A flat-band harness coils inside the round neck of a robot arm, and its fixed end needs something to hold on to. The nearest solid metal lies behind a reducer, so this piece must reach past it.

Measure along the arm from the first of two M3 threads. These are at 0 and 6 mm, in a flat parallel to the neck's axis and 37 mm from it. The reducer's case, ahead of them, has a 35 mm radius; the neck's bore has 40 mm. A moulded clamp, 31 mm long, sits on the inner side with its middle at 55.75 mm. Its 2.9 mm tapping screw comes from outside, through a window in the neck, and needs 2 mm of metal under its head. A turning rim begins at 72 mm.

The harness pulls with a few newtons, and bare bands rub past. 4,000 a year.

Only 3 mm lies between the flat's level and the neck's bore, and the screw wants 2 mm of metal. A plain strip of 2 mm galvanised steel fits, with no bends. It passes 2 mm clear of the reducer.

The width follows from the round bore. At 12 mm, the strip's outer corners reach a radius of √(39² + 6²) = 39.5 mm, half a millimetre inside the wall.

It is 75.25 mm long. The front end finishes flush with the clamp, at 71.25 mm, so the clamp is backed along its whole length and the turning rim is still 0.75 mm away.

Three 3.4 mm holes take the two M3 screws and the tapping screw. The strip is cut by laser with R2 corners, then tumbled, because a burr here would saw through the harness.

The model, in build123d:

```python
"""Cable guide. Reaches from the cross wall over reducer 4 into the neck, and carries the saddle for the coil's fixed end.

x runs along the arm, from 59.5 behind the first M3 thread; z = 0 is the inner face, which lies on the flat.
"""

from collections import namedtuple
from build123d import *

CLEAR = {2.5: 2.9, 3: 3.4, 4: 4.5}
Gear = namedtuple("Gear", "ratio length roller land rim set_screw_z")
GEAR_4 = Gear(50, 23, 3.2, 51, 0, 8.5)
GEAR_5 = Gear(100, 16.5, 2.4, 51, 0, 3.2)  # flat
GEAR_6 = Gear(50, 16.5, 2.4, 48, 1, 3.2)  # flat
OUT_PROUD = 0.5
OUT_4, OUT_5, OUT_6 = (gear.length + OUT_PROUD for gear in (GEAR_4, GEAR_5, GEAR_6))
MOTOR_WALL = 13.5
MOTOR_4_X = 55
REDUCER_4_X = MOTOR_4_X + MOTOR_WALL
HUB_X = REDUCER_4_X + OUT_4
HUB_FOOT_L = 7
HUB_WAIST_L = 32.5
COIL_Z = HUB_FOOT_L + HUB_WAIST_L / 2
SADDLE = (31, 9, 4.5)
SADDLE_X = HUB_X + COIL_Z
GUIDE_W = 12
GUIDE_X = (55.5, SADDLE_X + SADDLE[0] / 2)
GUIDE_SCREWS = [(59.5, 0), (65.5, 0)]
SHEET_T = 2
BRACKET_CORNER = 2

rear, front = GUIDE_X
with BuildPart() as guide:
    with BuildSketch():
        with Locations((rear, 0)):
            RectangleRounded(front - rear, GUIDE_W, BRACKET_CORNER, align=(Align.MIN, Align.CENTER))
        with Locations(*GUIDE_SCREWS, (SADDLE_X, 0)):
            Circle(CLEAR[3] / 2, mode=Mode.SUBTRACT)
    extrude(amount=SHEET_T)

result = guide.part
```
